- Output face of a palletizing robot's last axis. It carries the gripper and passes air to it while turning.
- Datum: the tool's face, heights measured toward the robot.
- Tool side: ISO 9409-1-100-6-M8, so six M8 threads on 100 mm, a 63 mm H7 pilot and an 8 mm pin at 50 mm radius. No screw head may stand proud.
- Robot side: the reducer's carrier, face at 22 mm, spigot 104 mm, six M8 threads on an 82 mm circle and a 6 mm pin.
- Round the rim: a fixed collar of 125.2 mm bore with three rubber seals at 3.5, 12.5 and 21.5 mm. Air at 5 bar arrives between them at 8 and 17 mm.
- Air leaves at two M5 fittings on the tool's face, 55 mm out, at 171° and 189° from the tool pin.
- Load: 50 kg and 417 N m peak. 150 a year.

The rim is a seal track as well as a joint, so it must be round, hard-wearing and free of rust. C45 is turned from a billet to 125 mm diameter and 25 mm length, then nickel-plated.

The 63 mm pilot runs through to a recess of 104 mm, 3 mm deep, which centres the flange on the carrier.

Two bolt circles share one face. The carrier's screws sit in counterbores 14 mm wide and 9 mm deep, so their heads lie below the face. They are turned 15° from the tool's pin and threads, which leaves nearly 4 mm of metal between holes. In line with either, they would cut into each other.

Two 3 mm holes enter the rim at 8 and 17 mm, one in each space between the seals. Each meets a riser from an M5 port on the tool's face, so air passes at any angle. The tool's threads are blind and 14 mm deep.

The model, in build123d:

```python
"""Tool flange."""

import math
from typing import NamedTuple
from build123d import *

PITCH = {3: 0.5, 4: 0.7, 5: 0.8, 6: 1, 8: 1.25, 10: 1.5, 12: 1.75, 16: 2, 20: 2.5}
TAP_DRILL = {3: 2.5, 4: 3.3, 5: 4.2, 6: 5, 8: 6.8, 10: 8.5, 12: 10.2, 16: 14, 20: 17.5}
CLEARANCE = {3: 3.4, 4: 4.5, 5: 5.5, 6: 6.6, 8: 9, 10: 11, 12: 13.5, 16: 17.5, 20: 22}
SUNK_HEAD = 2.24  # of the thread's diameter
POINT = math.tan(math.radians(20))
LEAD_IN = 1
DOWEL_L = 16  # of the dowels that clock the gripper, and each reducer on both its faces
UP, DOWN = (0, 0, 1), (0, 0, -1)
FLIP = Rot(180, 0, 0)


def polar(r, angle, about=(0, 0)):
    return (about[0] + r * math.cos(math.radians(angle)), about[1] + r * math.sin(math.radians(angle)))


def ring(d, count, z=0, first=0, frame=Pos()):
    """Points evenly spaced on a circle."""
    return [tuple((frame * Pos(*polar(d / 2, first + 360 * k / count), z)).position) for k in range(count)]


def outline(corners, z=0, facing=1):
    """A flat face through corners (x, y) or (x, y, radius), at height z, looking up or down."""
    edges, ends = [], []
    for k, corner in enumerate(corners):
        before, here, after = (Vector(c[0], c[1], z) for c in (corners[k - 1], corner, corners[(k + 1) % len(corners)]))
        if len(corner) == 2:
            ends.append((here, None, here))
            continue
        a, b = (before - here).normalized(), (after - here).normalized()
        half = math.acos(a.dot(b)) / 2
        reach = corner[2] / math.tan(half)
        ends.append((here + a * reach, here + (a + b).normalized() * corner[2] * (1 / math.sin(half) - 1), here + b * reach))
    for (start, middle, end), following in zip(ends, ends[1:] + ends[:1]):
        if middle is not None:
            edges.append(Edge.make_three_point_arc(start, middle, end))
        if (following[0] - end).length > 1e-6:
            edges.append(Edge.make_line(end, following[0]))
    face = Face(Wire(edges))
    return face if face.normal_at().Z * facing > 0 else -face


def oblong(x0, x1, y0, y1, r=0):
    return [(x, y, r) if r else (x, y) for x, y in ((x0, y0), (x1, y0), (x1, y1), (x0, y1))]


def half_section(corners):
    """Corners (r, z) as a face to revolve about Z."""
    return Plane.XZ * outline(corners)


def stepped(z, *steps, bore=False, edge=0.5):
    """The line (r, z) of a turned face, from z upward through steps (diameter, length); its outer corners are chamfered."""
    points, side = [], -1 if bore else 1
    for k, (d, length) in enumerate(steps):
        r = d / 2
        low = k == 0 or side * (d - steps[k - 1][0]) > 2 * edge
        high = k == len(steps) - 1 or side * (d - steps[k + 1][0]) > 2 * edge
        points += [(r - side * edge, z), (r, z + edge)] if low else [(r, z)]
        z += length
        points += [(r, z - edge), (r - side * edge, z)] if high else [(r, z)]
    return points


class Turned(NamedTuple):
    """A round piece: its outer line and its bore, both rising along Z."""
    outer: list
    inner: list = []

    def section(self):
        return half_section(self.outer + (self.inner[::-1] or [(0, self.outer[-1][1]), (0, self.outer[0][1])]))


class Cut(NamedTuple):
    """Like features, cut from the points "at" against the direction "out"."""
    kind: str  # drill, tap, ream, bore (a seat with a lead-in) or face
    at: list
    out: tuple
    d: float
    depth: float
    blind: bool = False
    seat: tuple = ()  # counterbore (diameter, depth) or countersink (diameter,)
    core: float = 0  # the hole or the air that is there before
    lead: float = LEAD_IN
    point: float = POINT

    @property
    def drilled(self):
        """Diameter and depth of the drill that goes first."""
        if self.kind == "tap":
            return TAP_DRILL[self.d], self.depth + 2.5 * PITCH[self.d] * self.blind
        if self.kind == "ream":
            return round(self.d - 0.25, 2), self.depth + 0.5 * self.blind
        return self.d, self.depth

    def places(self, lift=0):
        """Where the head of each screw bears, or a place so far above it."""
        sunk = self.seat[1] if len(self.seat) == 2 else 0
        return [Location(Plane(point, z_dir=self.out)) * Pos(0, 0, lift - sunk) for point in self.at]

    def tool(self):
        r, (pilot, deep) = self.d / 2, self.drilled
        mouth = [(r, 0)]
        if self.kind == "bore":
            mouth = [(r + self.lead, 0), (r, -self.lead)]
        if len(self.seat) == 1:
            mouth = [(self.seat[0] / 2, 0), (r, r - self.seat[0] / 2)]
        if len(self.seat) == 2:
            mouth = [(self.seat[0] / 2, 0), (self.seat[0] / 2, -self.seat[1]), (r, -self.seat[1])]
        floor = [(pilot / 2, -self.depth), (pilot / 2, -deep)] if deep > self.depth else []
        tip = deep + self.point * pilot / 2 * self.blind
        return Solid.revolve(half_section([(0, 0), *mouth, (r, -self.depth), *floor, (0, -tip)]), 360, Axis.Z)


class Flat(NamedTuple):
    """An oblong pad, milled down by depth: "at" is its middle after the cut, its length lies along "along"."""
    at: tuple
    out: tuple
    along: tuple
    length: float
    width: float
    depth: float
    r: float = 0  # of the corners, where the cutter can't run out


def tapped(at, out, d, depth, blind=True):
    return Cut("tap", at, out, d, depth, blind)


def clear(at, out, bolt, depth, seat=()):
    return Cut("drill", at, out, CLEARANCE[bolt], depth, seat=seat)


def sunk(at, out, bolt, depth):
    return clear(at, out, bolt, depth, (round(SUNK_HEAD * bolt, 2),))


def reamed(at, out, d, depth=DOWEL_L / 2 + 1, blind=True):
    return Cut("ream", at, out, d, depth, blind)


def machine(*features):
    """Takes the features out of the piece that is being built."""
    for f in features:
        if isinstance(f, Flat):
            extrude(Plane(f.at, f.along, f.out) * outline(oblong(-f.length / 2, f.length / 2, -f.width / 2, f.width / 2, f.r)), f.depth, mode=Mode.SUBTRACT)
        else:
            with Locations(*[Location(Plane(point, z_dir=f.out)) for point in f.at]):
                add(f.tool(), mode=Mode.SUBTRACT)


class Reducer(NamedTuple):
    """A two-stage cycloidal reducer. The back of the case's flange is z = 0, the output points to +z."""
    name: str
    flange: float
    flange_t: float
    pcd: float
    bolts: int
    bolt: int
    spigot: float
    spigot_l: float
    tail: float
    front: float
    out: float
    out_d: float
    out_pcd: float
    out_bolts: int
    out_bolt: int
    out_thread: float
    sleeve: float
    dowel: int
    kg: float
    hollow: float = 0

    def case_holes(self, z=0, frame=Pos()):
        return ring(self.pcd, self.bolts, z, 180 / self.bolts, frame)

    def out_holes(self, z=0, frame=Pos()):
        return ring(self.out_pcd, self.out_bolts, z, 0, frame)

    def case_pin(self, z=0, frame=Pos()):
        return ring(self.pcd, 1, z, 0, frame)

    def out_pin(self, z=0, frame=Pos()):
        return ring(self.out_pcd, 1, z, 180 / self.out_bolts, frame)

    def outlet(self, z=0, frame=Pos()):
        """Grease comes in on the motor's side, passes discs and bearings, and leaves by this M8 port in the carrier."""
        return ring(2 * self.hollow, 1, z, 45, frame)


WRIST_REDUCER = Reducer("cycloidal reducer RV-20E class 81:1, 167 N m", 147, 14, 135, 12, 6, 120, 8, 12, 42, 48, 104, 82, 6, 8, 16, 29, 6, 4.7)


def turned(section, *features):
    """A piece from the lathe, with the holes that are drilled in it afterwards."""
    with BuildPart() as piece:
        revolve(section.section(), Axis.Z)
        machine(*features)
    return piece.part


TOOL_D, TOOL_PCD, TOOL_PILOT, TOOL_DOWEL, TOOL_T, TOOL_CLOCK = 125, 100, 63, 8, 22, 15  # ISO 9409-1-100-6-M8
TOOL_FLANGE = Turned(stepped(0, (TOOL_D, TOOL_T + 3), edge=1), stepped(0, (TOOL_PILOT, TOOL_T), (WRIST_REDUCER.out_d, 3), bore=True))
TOOL_BOLTS = clear(WRIST_REDUCER.out_holes(0, Rot(0, 0, TOOL_CLOCK)), DOWN, WRIST_REDUCER.out_bolt, TOOL_T, (14, 9))
TOOL_THREADS = tapped(ring(TOOL_PCD, 6, 0, 30), DOWN, 8, 14)
TOOL_PIN_HOLE = Cut("ream", [(TOOL_PCD / 2, 0, 0)], DOWN, TOOL_DOWEL, 10, True)
TOOL_CLOCK_PIN = reamed(WRIST_REDUCER.out_pin(-TOOL_T, Rot(0, 0, TOOL_CLOCK) * FLIP), UP, WRIST_REDUCER.dowel)
AIR_LEVELS = (8, 17)
AIR_WAY = 3
TOOL_PORT_R, TOOL_PORT_ANGLES = 55, (171, 189)
TOOL_PORTS = tapped([(*polar(TOOL_PORT_R, angle), 0) for angle in TOOL_PORT_ANGLES], DOWN, 5, 4.5)
TOOL_RISERS = [Cut("drill", [port], DOWN, TAP_DRILL[TOOL_PORTS.d], z + 3, True) for port, z in zip(TOOL_PORTS.at, AIR_LEVELS)]
TOOL_WAYS = [Cut("drill", [(*polar(TOOL_D / 2, angle), z)], (*polar(1, angle), 0), AIR_WAY, TOOL_D / 2 - TOOL_PORT_R, True) for angle, z in zip(TOOL_PORT_ANGLES, AIR_LEVELS)]

result = turned(TOOL_FLANGE, TOOL_BOLTS, TOOL_THREADS, TOOL_PIN_HOLE, TOOL_CLOCK_PIN, TOOL_PORTS, *TOOL_RISERS, *TOOL_WAYS)
```
